A strapped battery would slide and wear on the bare upper deck of a drone. Put something between them. Origin on the deck's centre line, 72.5 mm ahead of the tail screw, y to the rear, mm.

- Battery 160 g, pressing with 5.1 N at full climb plus strap tension; owners shift it fore and aft to balance the craft, up to the tail
- The deck is flat, 33 wide from y 27 to 64 and tapering from there to the tail screw, with lightening windows either side of a spine. They lie at x 4 to 13 and y −10.5 to 2, 31 to 48 and 51 to 63, and should stay open. The spine is 8 wide at its narrowest.
- Tail screw head: 5.7 across, 1.65 high
- Two more screw heads at (±17.5, 18), with tops at 2.85, mustn't touch the battery
- No holes for fixing
- 300 pieces a year

Grip and a little cushioning are wanted on a flat face with no fixing holes. Self-adhesive foam does both, laser-cut to follow the deck's webs.

It is 5 mm thick, in a firm foam, so the battery passes above the screw heads at 2.85 mm: squeezed by 40%, the pad still holds it at 3 mm. A pad of 3 mm would clear the heads by only 0.15 mm before the foam is squeezed. A squeeze of 5% uses that up, so a tight strap could bring a wide battery down onto them, and a lithium pack dented by a screw can catch fire.

The broad middle, 22.6 mm wide, sits on the solid deck between the windows. A 6 mm tongue runs forward, and a spine 6 to 8 mm wide runs back to the tail, with two pairs of branches on the cross webs. All of it is backed by deck, and the windows stay open. A 7 mm round notch clears the tail screw's head.

The area is about 1,120 mm², so the battery's 5.1 N presses with about 4.5 kPa. The foam to order is one that takes at least 100 kPa to squeeze by 40%. Over the whole pad that is 112 N, which leaves about 107 N for the strap.

The model, in build123d:

```python
"""Battery pad."""

from build123d import *

PAD_T = 5  # squeezed by 40%, it still holds the battery above the screw heads at 2.85
TAIL_POST = (0, 72.5)
PAD_EDGE = [(3, -13), (3, 3), (11.3, 4.7), (11.3, 32), (4, 26.5), (4, 41.5), (7.5, 48.7), (14, 48.7), (10.5, 52.7),
            (7.5, 52.7), (3, 48), (3, 64.5), (12.5, 64.5), (12.3, 67.3), (2.5, 72)]
PAD_R, PAD_NOTCH_D = 0.5, 7

with BuildPart() as pad:
    with BuildSketch() as outline:
        Polygon(*PAD_EDGE, *[(-x, y) for x, y in reversed(PAD_EDGE)], align=None)
        with Locations(TAIL_POST):
            Circle(PAD_NOTCH_D / 2, mode=Mode.SUBTRACT)
        fillet(outline.vertices(), PAD_R)
    extrude(amount=PAD_T)

result = pad.part
```
